Six M4 countersunk screws hold a printed nylon forearm on an aluminium spigot, and the nylon must not creep under their clamping force. At each screw the nylon reaches from 44.2 mm from the forearm's axis to the outer skin. The skin lies at 50 mm at the forearm's end but tapers toward the hand, to about 48.6 mm at the hand-side edge of the lowest screw's head. The spigot offers a flat seat about 10.3 mm wide at 43.7 mm, and the screw head must end below the outer skin. The worst load along the forearm is 720 N at one screw; 600 of these parts are needed a year.

The clamping force has to bypass the nylon, so this is a metal sleeve from screw head to spigot. It is turned, drilled and countersunk from 6061 bar, one short piece after another.

It is 4.5 mm long, from the flat at 43.7 mm to 48.2 mm. The screw therefore clamps metal on metal, and all six heads end under the skin, the lowest screw's by about 0.4 mm at its hand-side edge. A 5.3 mm sleeve would end at 49 mm, and that head would stand up to about 0.4 mm out of the skin. The 10 mm diameter just fits the flat. It also leaves 0.5 mm of rim round the M4 countersink, which is 9 mm wide.

Of the length, 4.0 mm bears on nylon. The worst load gives 720 N / (10 × 4.0 mm) = 18 MPa there, which PA12 can take. A 0.3 mm chamfer at the inner end leads the sleeve into its hole, where it is bonded.

CAD program (OpenSCAD, mm):

```openscad
// Root sleeve. z = 0 is its outer end, 48.2 mm from the forearm's axis, and z points outward.
//
// Bonded into the forearm, with the spigot as the jig. Its screw clamps metal on metal; the worst load of 720 N bears on the nylon with 18 MPa.

$fn = 96;

SCREW = 4;
CLEARANCE = 4.5;
SUNK_HEAD = 2.24;  // ISO 10642 head over thread diameter
LEAD_IN = 0.3;
ROOT_D = 100;
ROOT_SPIGOT_D = 88;
ROOT_SLEEVE_D = 10;
SLEEVE_FLAT = 0.3;
ROOT_SCREW_SINK = 1.8;  // the skin tapers, and the lowest head too must end under it

module sleeve(screw, hole, d, length) {
    head = SUNK_HEAD * screw;
    rotate_extrude()
        polygon([
            [hole / 2, -length],
            [d / 2 - LEAD_IN, -length],
            [d / 2, -length + LEAD_IN],
            [d / 2, 0],
            [head / 2, 0],
            [hole / 2, (hole - head) / 2],
        ]);
}

sleeve(SCREW, CLEARANCE, ROOT_SLEEVE_D, (ROOT_D - ROOT_SPIGOT_D) / 2 - ROOT_SCREW_SINK + SLEEVE_FLAT);
```
